This is the bottom of a welded steel column that carries a vertical lift on a moving slide. Positions are x, y from the column's middle plane and the slide's zero line.
- It rests on four supports, each 80 × 80 mm, centred at x ±100, y −36 and 156. Each has M8 threads 60 mm apart in x and 52 mm in y.
- The front supports also take 6 mm dowels, 26 mm before and behind their centres. The left one fixes the position; the right one follows its own rail.
- A beam passes up and down through it, within x ±40, y −5 to 126.
- The column's sides stand at x ±50 to ±60.
- Two end-stop buffers with M8 studs stand at x ±22.5, y 152, and take about 7 kN together on average.
- A 20 mm service pin passes at x 0, y 180.
- Tipping loads each side by 2 kN, up or down.
- 150 a year.

The four supports span 280 × 272 mm, and I make the plate just that size, from 20 mm S355. It is laser-cut, welded to the column, and only then milled, because welding pulls it out of flat. Two strips on the underside, from x ±58 outward, are cut 1 mm deep as seats.

The window is 88 × 140 mm and clears the beam by 4 mm at the sides, 3 mm in front and 6 mm behind.

Sixteen 9 mm holes take the M8 screws. The left front support gets two reamed dowel holes. The right one gets a single slot across the travel, so it can't force the rails apart.

Behind the window, the buffers bend a strip 64 mm deep, held by the column's sides. Each 3.5 kN acts 27.5 mm from its side: 96 Nm, or 33 MPa where the reamed pin hole leaves 44 mm. That is the average; at the end of its stroke a foam buffer can push about three times as hard, which makes 100 MPa, against a yield point of 345 MPa. The buffer threads go right through. Further holes serve the milling fixture, a buffer carrier, a chain bracket and an earth stud.

The part in FreeCAD (millimetres):

```python
"""Column foot."""

import FreeCAD as App
import Part
from FreeCAD import Vector

UP = Vector(0, 0, 1)
FRONT = Vector(0, -1, 0)
BOTH = (-1, 1)
PITCH = {4: 0.7, 5: 0.8, 6: 1, 8: 1.25, 10: 1.5}  # ISO 261 coarse
CLEAR = {4: 4.5, 5: 5.5, 6: 6.6, 8: 9, 10: 11}  # ISO 273 medium
LEAD_IN = 0.5
DOWEL = 6


class SMALL:
    length = 80
    top = 77
    mount_x = 26


BOX_W = 80
MOUNT_Y = 30
DOWEL_SLOT = (8, 11)  # length, depth; across the rail for the right front support, which follows its own rail
PLATE_T = 25
X_SPACER_T = 33
LOCK_D = 20
CROSS_SKIM = 2
CROSS_Z = PLATE_T + SMALL.top + X_SPACER_T - CROSS_SKIM
CROSS_TOP = CROSS_Z + PLATE_T
Y_GAUGE = 200
Y_DRIVE, Y_SPAN = -36, 192
SKIM = 1  # the column's seats are milled after welding
FOOT_SEAT = CROSS_TOP + SMALL.top
FOOT_Z, FOOT_T = FOOT_SEAT - SKIM, 20
FOOT_W = Y_GAUGE + BOX_W
FOOT_FRONT, FOOT_REAR = Y_DRIVE - SMALL.length / 2, Y_DRIVE + Y_SPAN + SMALL.length / 2
FOOT_WINDOW = (88, -8, 132)
FOOT_LOCK_Y, FOOT_CLAMP_AT, FOOT_SEAT_FROM = 180, (32, 178), 58
DROP_BUFFER_PITCH = 45
HANGER_SCREWS = (-90, (26, 86))
POST_Y = 152
Y_BRACKET_SCREWS = ((-118, -82), 249.5)
EARTH_THREAD = 8
FOOT_EARTH = (20, FOOT_REAR, 246)


class Holes:
    """Like holes in one face: their mouths, the way they go in, and their sizes. A tapped hole's depth is that of its thread."""

    def __init__(self, at, into, d, depth, kind="plain", through=False):
        self.at = at
        self.into = into
        self.d = d
        self.depth = depth
        self.kind = kind  # plain, tap or ream
        self.through = through

    @property
    def core(self):
        """The drill that goes first."""
        if self.kind == "tap":
            return round(self.d - PITCH[self.d] + 0.01, 1)
        if self.kind == "ream":
            return self.d - (0.2 if self.d <= 12 else 0.25)
        return self.d

    @property
    def core_depth(self):
        if self.through or self.kind == "plain":
            return self.depth
        return self.depth + (3 * PITCH[self.d] if self.kind == "tap" else 1.5)

    @property
    def mouth(self):
        """Diameter of the lead-in."""
        return self.d + 2 * LEAD_IN if self.kind == "ream" else None


def drill(shape, *patterns):
    """Cuts the holes into the shape."""
    for h in patterns:
        for p in h.at:
            start = Vector(*p)
            shape = shape.cut(Part.makeCylinder(h.d / 2, h.depth, start, h.into))
            if h.core_depth > h.depth:
                shape = shape.cut(Part.makeCylinder(h.core / 2, h.core_depth, start, h.into))
            if h.mouth:
                shape = shape.cut(Part.makeCone(h.mouth / 2, h.d / 2, (h.mouth - h.d) / 2, start, h.into))
    return shape


def dowel_slot(mouth):
    """A dowel's slot, lengthwise along x and up from its mouth."""
    r = DOWEL / 2
    a = DOWEL_SLOT[0] / 2 - r
    m = Vector(*mouth)
    p1, p2 = m + Vector(-a, -r, 0), m + Vector(a, -r, 0)
    p3, p4 = m + Vector(a, r, 0), m + Vector(-a, r, 0)
    wire = Part.Wire([
        Part.LineSegment(p1, p2).toShape(),
        Part.Arc(p2, m + Vector(a + r, 0, 0), p3).toShape(),
        Part.LineSegment(p3, p4).toShape(),
        Part.Arc(p4, m + Vector(-a - r, 0, 0), p1).toShape(),
    ])
    return Part.Face(wire).extrude(UP * DOWEL_SLOT[1])


def four(a, b, centre=(0, 0)):
    return [(centre[0] + i * a, centre[1] + j * b) for i in BOTH for j in BOTH]


def block(x, y, z):
    """A box between the given limits."""
    return Part.makeBox(abs(x[1] - x[0]), abs(y[1] - y[0]), abs(z[1] - z[0]), Vector(min(x), min(y), min(z)))


def span(width, centre=0):
    return centre - width / 2, centre + width / 2


Y_GEARBOXES, Y_CARS = ([(i * Y_GAUGE / 2, y) for i in BOTH] for y in (Y_DRIVE, Y_DRIVE + Y_SPAN))
Y_GEARBOX_SCREWS, Y_CAR_SCREWS = ([p for c in group for p in four(MOUNT_Y, SMALL.mount_x, c)] for group in (Y_GEARBOXES, Y_CARS))
*Y_DOWELS, Y_SLOT = [(x, y + j * SMALL.mount_x) for x, y in Y_GEARBOXES for j in BOTH][:-1]
Y_HANGER_SCREWS = [(HANGER_SCREWS[0], y) for y in HANGER_SCREWS[1]]
DROP_BUFFERS = [(x, POST_Y) for x in span(DROP_BUFFER_PITCH)]
FOOT_HOLES = [Holes([(*p, SKIM) for p in Y_DOWELS], UP, DOWEL, DOWEL_SLOT[1], "ream"),
              Holes([(*p, SKIM) for p in Y_GEARBOX_SCREWS + Y_CAR_SCREWS], UP, CLEAR[8], FOOT_T - SKIM, through=True),
              Holes([(*p, SKIM) for p in Y_HANGER_SCREWS], UP, CLEAR[10], FOOT_T - SKIM, through=True),
              Holes([(*p, 0) for p in DROP_BUFFERS], UP, 8, FOOT_T, "tap", True),
              Holes([(0, FOOT_LOCK_Y, 0)], UP, LOCK_D, FOOT_T, "ream", True),
              Holes([(x, FOOT_REAR, Y_BRACKET_SCREWS[1] - FOOT_Z) for x in Y_BRACKET_SCREWS[0]], FRONT, 5, 10, "tap"),
              Holes([(*FOOT_EARTH[:2], FOOT_EARTH[2] - FOOT_Z)], FRONT, 5, EARTH_THREAD, "tap")]
FOOT_CLAMP_HOLES = Holes([(i * FOOT_CLAMP_AT[0], FOOT_CLAMP_AT[1], 0) for i in BOTH], UP, CLEAR[8], FOOT_T, through=True)  # for the pillars of the milling fixture

foot = block(span(FOOT_W), (FOOT_FRONT, FOOT_REAR), (0, FOOT_T))
opening = block(span(FOOT_WINDOW[0]), FOOT_WINDOW[1:], (0, FOOT_T))
upright = [e for e in opening.Edges if e.BoundBox.ZLength > FOOT_T / 2]
foot = foot.cut(opening.makeFillet(6, upright))
for i in BOTH:
    foot = foot.cut(block((i * FOOT_SEAT_FROM, i * FOOT_W / 2), (FOOT_FRONT, FOOT_REAR), (0, SKIM)))
foot = drill(foot, *FOOT_HOLES, FOOT_CLAMP_HOLES)
foot = foot.cut(dowel_slot((*Y_SLOT, SKIM)))

result = foot.removeSplitter()
Part.show(result)
```
